Players set a guitar pedal's boost with this knob, turning it through 300° by hand and reading its position from above. Measured up from its underside, which runs 0.5 mm above the box, it surrounds a metal insert 14 mm across from 5.5 to 12.1 mm, with an 11 mm spigot from 4 mm up; an M3 set screw in the insert, 9 mm up, ends 8.4 mm from the axis and needs a key from the side. Below the insert are a 10 mm hexagon nut up to 2 mm and a 7 mm bushing up to 3.6 mm. The knob should hide a hole in the box that reaches 9.5 mm from the axis, and stay under 15.3 mm high so that a shoe on the nearby footswitch clears it. Yearly need: 20,000.

I mould the knob in ABS straight round the insert, which saves a pressing or gluing step. It is 15 mm high, 0.3 mm inside the limit, and has 2.9 mm of plastic over the middle of the insert.

The grip is 20.5 mm across with seven flutes 1 mm deep for the fingers. Its sides have 1° of draft, so the mould opens straight. Below it a skirt spreads to 25.2 mm and hides the hole in the box.

A hollow under the skirt, 20 mm wide at its mouth and 4 mm deep, narrows to 15.4 mm. The nut measures 11.6 mm over its corners and stays clear.

The key hole is 3.2 mm and is drilled after moulding, so the tool needs no side core. It comes out in the bottom of a flute, with the screw sunk below the surface. On the opposite side a groove 0.8 mm wide and 0.3 mm deep marks the setting.

The model, in OpenSCAD:

```openscad
// Knob.

$fn = 96;

housing_h = 28.5;
lid_h = 4;
top_t = 2.4;
inside_r = 0.8;
knob_gap = 0.5;
knob_h = 15;
dome_h = 1.2;
grip_d = 20.5;
knob_draft = 1;
skirt_d = 25.2;
skirt_h = 0.8;
skirt_angle = 49;
flutes = 7;
flute_r = 7;
flute_depth = 1;
flute_blend = 1.5;
pointer_w = 0.8;
pointer_depth = 0.3;
pointer_draft = 3;
hollow_d = 20;
hollow_h = 4;
hollow_angle = 30;
insert_d = 14;
spigot_d = 11;
spigot_h = 1.5;
insert_chamfer = 0.3;
set_z = 5;
key_hole = 3.2;
shaft_l = 15;
top_z = lid_h + housing_h;
ceiling_z = top_z - top_t;
knob_z = top_z + knob_gap;
insert_z = knob_z + hollow_h;
insert_h = ceiling_z + shaft_l - insert_z;  // the shaft's end stops the knob at its height

arc_steps = 12;
eps = 0.01;

function polar(r, a) = r * [cos(a), sin(a)];

// Points along an arc, without its end point.
function arc(centre, r, from, to) =
    [for (i = [0 : arc_steps - 1]) centre + polar(r, from + (to - from) * i / arc_steps)];

// A cylinder whose top is a shallow dome.
module domed(d, height, rise) {
    dome_r = (pow(d / 2, 2) + pow(rise, 2)) / (2 * rise);
    rotate_extrude()
        polygon(concat(
            [[0, 0], [d / 2, 0]],
            arc([0, height - dome_r], dome_r, 90 - asin(d / 2 / dome_r), 90),
            [[0, height]]
        ));
}

// The fluted outline of the grip, moved inward by the inset.
function grip_outline(inset) =
    let (
        pitch = 360 / flutes,
        flute_c = grip_d / 2 - flute_depth + flute_r,
        blend_c = grip_d / 2 - flute_blend,
        reach = flute_r + flute_blend,
        // directions of a blend's centre, seen from the knob's axis and from the flute's
        b = acos((pow(blend_c, 2) + pow(flute_c, 2) - pow(reach, 2)) / (2 * blend_c * flute_c)),
        t = asin(blend_c * sin(b) / reach)
    )
    [for (i = [0 : flutes - 1])
        let (a = i * pitch)
        each concat(
            arc(polar(blend_c, a - b), flute_blend - inset, a - b, a + t),
            arc(polar(flute_c, a), flute_r + inset, a + 180 + t, a + 180 - t),
            arc(polar(blend_c, a + b), flute_blend - inset, a - t, a + b),
            arc([0, 0], grip_d / 2 - inset, a + b, a + pitch - b)
        )
    ];

module grip() {
    grip_h = knob_h + 1;
    bottom = grip_outline(0);
    top = grip_outline(grip_h * tan(knob_draft));
    n = len(bottom);
    polyhedron(
        points = concat(
            [for (p = bottom) [p.x, p.y, 0]],
            [for (p = top) [p.x, p.y, grip_h]]
        ),
        faces = concat(
            [[for (i = [0 : n - 1]) i]],
            [[for (i = [n - 1 : -1 : 0]) n + i]],
            [for (i = [0 : n - 1]) [i, n + i, n + (i + 1) % n, (i + 1) % n]]
        ),
        convexity = 6
    );
}

module dome() {
    domed(grip_d + 0.2, knob_h, dome_h);
}

module pointer() {
    inset = 2 * dome_h * tan(pointer_draft);
    difference() {
        translate([-grip_d / 2, 0, knob_h + pointer_depth])
            mirror([0, 0, 1])
                linear_extrude(
                    height = 2 * dome_h,
                    scale = [1 - 2 * inset / grip_d, 1 - 2 * inset / pointer_w]
                )
                    square([grip_d, pointer_w], center = true);
        translate([0, 0, -pointer_depth])
            dome();
    }
}

module skirt() {
    cone_h = skirt_d / 4 * tan(skirt_angle);
    rotate_extrude()
        polygon([
            [0, 0],
            [skirt_d / 2, 0],
            [skirt_d / 2, skirt_h],
            [skirt_d / 4, skirt_h + cone_h],
            [0, skirt_h + cone_h]
        ]);
}

// Skirt, fluted grip and dome; the pointer groove runs toward -x, and a flute lies opposite.
module knob_outside() {
    difference() {
        union() {
            intersection() {
                grip();
                dome();
            }
            skirt();
        }
        pointer();
    }
}

// The room under the skirt for the potentiometer's nut.
module knob_hollow() {
    flare = hollow_h * tan(hollow_angle);
    top_r = hollow_d / 2 - flare;
    low_r = hollow_d / 2 + flare;
    rotate_extrude()
        intersection() {
            // the cone runs on below the knob, so that only its top edge is rounded
            offset(r = inside_r)
                offset(delta = -inside_r)
                    polygon([
                        [-low_r, -hollow_h],
                        [low_r, -hollow_h],
                        [top_r, hollow_h],
                        [-top_r, hollow_h]
                    ]);
            translate([0, -eps])
                square([hollow_d, 2 * hollow_h]);
        }
}

// A knurled body, and a spigot that the plastic closes round.
module insert_outside() {
    rotate_extrude()
        polygon([
            [0, -eps],
            [spigot_d / 2, -eps],
            [spigot_d / 2, spigot_h],
            [insert_d / 2 - insert_chamfer, spigot_h],
            [insert_d / 2, spigot_h + insert_chamfer],
            [insert_d / 2, insert_h],  // the knurl is drawn smooth
            [0, insert_h]
        ]);
}

// For the set screw; after moulding it is drilled through knob and insert together, and tapped in the insert.
module cross_hole(d) {
    translate([0, 0, set_z])
        rotate([0, 90, 0])
            cylinder(d = d, h = grip_d);
}

difference() {
    knob_outside();
    knob_hollow();
    translate([0, 0, hollow_h]) {
        insert_outside();
        cross_hole(key_hole);
    }
}
```
